Design the lid that closes the underside of a small RC servo, 50,000 a year, in grit and vibration. With the origin in the middle of the servo's base and Z up, it meets a 40.5 × 20.3 metal case at z = 3.3, which has 1.5 mm locating holes at (−5.2, ±7.9), and it takes the clamping force of four 2 mm screws at (±17.6, ±7.6) with heads 3.4 across and 0.9 high. Above it are a 15 mm motor at (−11.3, 0) with its rear face at z = 2.0 and tags down to 1.1, a circuit board at z = 2.0 on a 1.6 mm foam pad, and at the +X end a rubber lead grommet whose 5.4 wide neck needs a notch down to z = 1.65; the chassis floor lies at z = −2.4.

The lid is a shallow tray, so I mould it in PA6-GF30, parted at its rim with 2° of draft. The motor's tags set the floor: its inside lies at z = 0.9, 0.2 mm below them, and 0.9 mm of wall puts the base at zero. The same floor squeezes the foam from 1.6 to 1.1 mm, which holds the board up.

The screws clamp through solid corners 2.3 mm thick. Recesses 1.0 mm deep, open to the outside, sink the 0.9 mm heads. Where these corners run under the motor they are cut back to z = 1.7, which clears it by 0.3 and leaves 0.7 mm over the recess.

Two pegs of 1.35 mm, 1.5 high and chamfered, locate the lid. At 40.2 × 20.0 it lies 0.15 mm inside the case all round when centred. The pegs don't ensure that: their 0.15 mm of play, over a spacing of 15.8 mm, lets the corners at the +X end swing 0.23 mm sideways, and an edge then stands out by 0.08 mm at the seam. The lid must therefore be held square to the case while the screws are tightened.

CAD program (FreeCAD, mm):

```python
"""Bottom cover."""

import math

import FreeCAD as App
import Part
from FreeCAD import Vector

SEAM_LOW = 3.3
LEAD_IN, INSIDE_R = 0.3, 0.3
SCREW_X, SCREW_Y = 17.6, 7.6
SCREW_CLEAR = 2.2
PEG_X, PEG_Y, PEG_HOLE, PEG_PLAY, PEG_H = -5.2, 7.9, 1.5, 0.15, 1.5
BASE_L, BASE_W, BASE_R, BASE_WALL, BASE_DRAFT = 40.2, 20.0, 1.2, 0.9, 2.0
RECESS_X, RECESS_Y, RECESS_H, RECESS_R = 15.4, 5.3, 1.0, 1.5
MOTOR = (-11.3, 0)
MOTOR_D, MOTOR_L, MOTOR_FACE = 15.0, 16.0, 18.0
MOTOR_ROOM = 0.3
RELIEF_Z, RELIEF_NECK_W, RELIEF_NECK_H = 3.1, 5.4, 2.9

SCREWS = [(i * SCREW_X, j * SCREW_Y) for i in (1, -1) for j in (1, -1)]
PEGS = [(PEG_X, j * PEG_Y) for j in (1, -1)]


def rectangle(x, y, length, width, radius):
    """Corners (x, y, radius) of a rectangle centred on (x, y), counterclockwise."""
    return [(x + i * length / 2, y + j * width / 2, radius) for i, j in ((1, 1), (-1, 1), (-1, -1), (1, -1))]


def outline(corners, z, grow=0.0):
    """Wire at height z round square corners (x, y, radius), offset outwards by grow."""
    points = [Vector(x, y, z) for x, y, _ in corners]
    arcs = []
    for i, point in enumerate(points):
        a = (point - points[i - 1]).normalize()
        b = (points[(i + 1) % len(points)] - point).normalize()
        convex = a.cross(b).z > 0
        r = corners[i][2] + (grow if convex else -grow)
        corner = point + (a + b).cross(Vector(0, 0, 1)) * grow
        start, end = corner - a * r, corner + b * r
        middle = corner + (b - a) * (r * (1 - math.sqrt(0.5)))
        if arcs and arcs[-1][2].distanceToPoint(start) < 1e-6:
            arcs[-1] = (arcs[-1][0], start, end)  # two quarters make a half circle
        else:
            arcs.append((start, middle, end))
    edges = []
    for i, arc in enumerate(arcs):
        edges.append(Part.Arc(*arc).toShape())
        edges.append(Part.LineSegment(arc[2], arcs[(i + 1) % len(arcs)][0]).toShape())
    return Part.Wire(edges)


def tapered(corners, z, height, draft):
    """Solid from the outline at z down by height, narrowing by the draft angle."""
    grow = -height * math.tan(math.radians(draft))
    return Part.makeLoft([outline(corners, z), outline(corners, z - height, grow)], True, True)


def corner_blocks(x, y, radius, reach=8):
    """Four squares that run from (x, y) out past the corners of the case."""
    return [
        rectangle(i * (x + reach / 2), j * (y + reach / 2), reach, reach, radius)
        for i in (1, -1)
        for j in (1, -1)
    ]


cover = tapered(rectangle(0, 0, BASE_L, BASE_W, BASE_R), SEAM_LOW, SEAM_LOW, BASE_DRAFT)

# recesses for the screw heads
for block in corner_blocks(RECESS_X, RECESS_Y, RECESS_R):
    cover = cover.cut(tapered(block, RECESS_H, RECESS_H, -5))
cover = cover.makeFillet(0.3, [e for e in cover.Edges if abs(e.CenterOfMass.z) < 1e-4])

# room inside, round the screw blocks and the peg posts
room_x, room_y = BASE_L / 2 - BASE_WALL, BASE_W / 2 - BASE_WALL
block_x, block_y, block_r = RECESS_X - BASE_WALL, RECESS_Y - BASE_WALL, RECESS_R + BASE_WALL
post_r = PEG_HOLE / 2
half = [
    (room_x, block_y, 0.5),
    (block_x, block_y, block_r),
    (block_x, room_y, 0.5),
    (PEG_X + post_r, room_y, 0.5),
    (PEG_X + post_r, PEG_Y - post_r, post_r),
    (PEG_X - post_r, PEG_Y - post_r, post_r),
    (PEG_X - post_r, room_y, 0.5),
    (-block_x, room_y, 0.5),
    (-block_x, block_y, block_r),
    (-room_x, block_y, 0.5),
]
plan = half + [(x, -y, r) for x, y, r in reversed(half)]
room = tapered(plan, SEAM_LOW, SEAM_LOW - BASE_WALL, BASE_DRAFT)
room = room.makeFillet(INSIDE_R, [e for e in room.Edges if abs(e.CenterOfMass.z - BASE_WALL) < 1e-4])
cover = cover.cut(room)

# room for the motor's rear end
cover = cover.cut(
    Part.makeCone(
        MOTOR_D / 2 + MOTOR_ROOM - 0.1,
        MOTOR_D / 2 + MOTOR_ROOM,
        SEAM_LOW,
        Vector(*MOTOR, MOTOR_FACE - MOTOR_L - MOTOR_ROOM),
    )
)

pegs = [Part.makeCylinder((PEG_HOLE - PEG_PLAY) / 2, PEG_H, Vector(x, y, SEAM_LOW)) for x, y in PEGS]
cover = cover.multiFuse(pegs).removeSplitter()
cover = cover.makeChamfer(LEAD_IN, [e for e in cover.Edges if e.CenterOfMass.z > SEAM_LOW + PEG_H - 1e-4])

for x, y in SCREWS:
    cover = cover.cut(Part.makeCylinder(SCREW_CLEAR / 2, SEAM_LOW, Vector(x, y, 0)))

# notch for the strain relief
cover = cover.cut(
    Part.makeBox(
        4,
        RELIEF_NECK_W,
        RELIEF_NECK_H,
        Vector(BASE_L / 2 - 2, -RELIEF_NECK_W / 2, RELIEF_Z - RELIEF_NECK_H / 2),
    )
)

result = cover.removeSplitter()
Part.show(result)
```
